Seven steel plates, each 3.2 mm thick and spaced 3.3 mm centre to centre, hang on this pin in a lifting chain. Counted from the chain's mid-plane, the middle plate is centred at 0, two pairs of swinging plates at 3.3 and 6.6 mm on each side, and the outermost plates at 9.9 mm. The outermost holes are 7.84 mm and must hold the pin without turning or walking off; the other five are 8.03 mm and must stay free, all within ±0.035 mm. The swinging plates pull with 10.5 kN in total, and the remaining three resist, though the middle one may at worst do almost nothing. Sheave flanges stand 14 mm from the mid-plane on each side. Oil is scarce and dust common, and 5.4 million pins are used yearly.

One plain diameter does both jobs. At 7.92 mm the pin is 0.08 mm tight in the outermost plates and 0.11 mm free in the others, so it can be ground centreless without shoulders.

If the middle plate idles, the pin bends with 26 N m, or 530 MPa. That calls for a tough core, and the swinging plates call for a hard skin. Case-hardened 16MnCr5 gives both. The whole length is hardened, so the press seats are hard too and no ends need masking.

The shank is 23.0 mm long, flush with the outermost plates. Beyond it, each end stands 1.8 mm proud and is staked after assembly. Two sloping flats push the metal out to 8.2 mm across the link, 0.18 mm a side over the hole, so a plate can't walk off. Hard metal spreads little, so the lips stay small.

Overall length is 26.6 mm, which leaves 0.7 mm to each flange. Between the flats, the rims are rounded by 0.7 mm.

The model, in FreeCAD:

```python
"""Pin. A plain shank; each end is dished, and staked into two lips that overhang the outer plate."""

import FreeCAD as App
import Part
from FreeCAD import Vector

PIN_D = 7.92  # the standard's pin
PLATE_T = 3.2  # standard strip of this size
OUTER_LAYERS = (0, 6)
SIDE_PLAY = 0.1  # lets the joint turn and the oil in
LAYER = PLATE_T + SIDE_PLAY
STACK = OUTER_LAYERS[1] * LAYER + PLATE_T
PROUD = 1.8  # gives the standard's width over the pins
PIN_L = STACK + 2 * PROUD
HEAD_ALONG, HEAD_ACROSS = 8.0, 8.2  # staking spreads the hardened end a little, across the link
RIM_R = 0.7
DISH_D, DISH_DEPTH = 5.2, 0.2
DISH_R = (DISH_D**2 / 4 + DISH_DEPTH**2) / (2 * DISH_DEPTH)
LAND = 5.8  # between the two staked flats
STAKE_ANGLE = 35

outline = Part.Ellipse(
    Vector(0, HEAD_ACROSS / 2, STACK / 2),
    Vector(-HEAD_ALONG / 2, 0, STACK / 2),
    Vector(0, 0, STACK / 2),
)
head = Part.Face(Part.Wire(outline.toShape())).extrude(Vector(0, 0, PROUD))
rim = [e for e in head.Edges if e.BoundBox.ZMin > STACK / 2 + PROUD / 2]
head = head.makeFillet(RIM_R, rim)

dish = Part.makeSphere(DISH_R, Vector(0, 0, PIN_L / 2 - DISH_DEPTH + DISH_R), Vector(0, 1, 0))
head = head.cut(dish)

for side in (1, -1):
    stake = Part.makeBox(2 * PIN_D, PIN_D, PROUD, Vector(-PIN_D, -PIN_D / 2, 0))
    stake.Placement = App.Placement(
        Vector(0, side * LAND / 2, PIN_L / 2),
        App.Rotation(Vector(1, 0, 0), -side * STAKE_ANGLE),
    )
    head = head.cut(stake)

shank = Part.makeCylinder(PIN_D / 2, STACK, Vector(0, 0, -STACK / 2))
result = shank.fuse(head).fuse(head.mirror(Vector(0, 0, 0), Vector(0, 0, 1))).removeSplitter()
Part.show(result)
```
